This sprung bar locks a sliding handle tube at its set height. Distances run outward from the axis of a release spindle in the middle of a crossbar. The bar's tip passes a 7.5 mm hole in an upright's wall, at 164 to 166 mm, and enters an 8.5 mm hole in the tube's wall, at 169 to 171 mm. It may carry 250 N up or down there. A 3 mm crank pin, 9.5 mm from the axis, draws it back 5.9 mm; the spindle's hub is 11 mm across. A coil spring of 6.2 mm bore lies 10 mm above the axis, between a fixed face at 118 mm and the bar, 22 mm long when locked. The bar passes that face in a slot 4.4 mm wide, open upward from 3.2 mm below the axis. The channel leaves 16 mm front to back and 18 mm above and below the axis. A second bar works opposite, half a turn round. Make 2,000 a year.

Everything the bar does lies in one plane, so it is a flat laser-cut blank that needs no bending. 4 mm stainless 304 slides bare in a damp channel. One outline serves both sides: turned half round, the second bar passes below the hub while the first passes above it with 1 mm to spare.

The tip is 6 × 4 mm, 7.2 mm across its corners, so it fits the 7.5 mm hole closely. Locked, it reaches 172 mm, right through the tube's wall. Drawn back, it ends at 166.1, clear of the tube by 2.9 mm. At 250 N with a 4 mm lever, bending is 1,000 / 24 = 42 MPa.

Shoulders 10 mm high stop it on the upright's face. Of a second pair, the lower one meets the fixed face at 118 mm after 5.9 mm; the upper one then stands at the slot's open mouth and touches nothing. The pin runs in an upright slot 3.2 mm wide, and a 4 mm peg centres the spring.

CAD program (CadQuery, mm):

```python
"""Lock bar, drawn lying flat: x runs outward from the spindle's axis, y upward from it, and z through the thickness."""

import math
import cadquery as cq


def polar(r, angle, about=(0, 0)):
    return about[0] + r * math.cos(math.radians(angle)), about[1] + r * math.sin(math.radians(angle))


UPRIGHT_X = 178
UPRIGHT_W = 28
INNER_X = UPRIGHT_X - UPRIGHT_W / 2
LOCK_CRANK, LOCK_TURN, LOCK_PIN = 9.5, 36, 3
LOCK_PIN_AT = polar(LOCK_CRANK, 90 - LOCK_TURN / 2)
LOCK_TRAVEL = 2 * LOCK_PIN_AT[0]
LOCK_T = 4
LOCK_TIP = 172
LOCK_SEAT_X = 118
LOCK_SPRING_L = 22
LOCK_SPRING_Z = 10


def rounded(points, thickness):
    """A polygon, counterclockwise, extruded; a third number rounds that corner."""
    body = cq.Workplane("XY").polyline([p[:2] for p in points]).close().extrude(thickness)
    for x, y, r in (p for p in points if len(p) > 2):
        body = body.edges(cq.selectors.NearestToPointSelector((x, y, thickness / 2))).fillet(r)
    return body


def lock_bar_outline():
    pin, seat, stop, end = LOCK_PIN_AT[0], LOCK_SEAT_X + LOCK_SPRING_L, LOCK_SEAT_X + LOCK_TRAVEL, INNER_X
    gap, z = LOCK_PIN / 2 + 0.1, LOCK_SPRING_Z
    return [(-3, 6.5), (pin - gap, 6.5), (pin - gap, 12), (pin + gap, 12), (pin + gap, 6.5), (13, 6.5), (20, -3, 3), (stop, -3), (stop, -5), (end, -5), (end, -3),
            (LOCK_TIP, -3, 0.8), (LOCK_TIP, 3, 0.8), (end, 3), (end, 5), (seat + 6, 5), (seat + 6, z + 5, 1.5), (seat, z + 5), (seat, z + 2), (seat - 12, z + 2, 1),
            (seat - 12, z - 2, 1), (seat, z - 2), (seat, 5), (stop, 5), (stop, 3), (25, 3, 3), (15, 16, 3), (-3, 16, 1.5)]


result = rounded(lock_bar_outline(), LOCK_T)
```
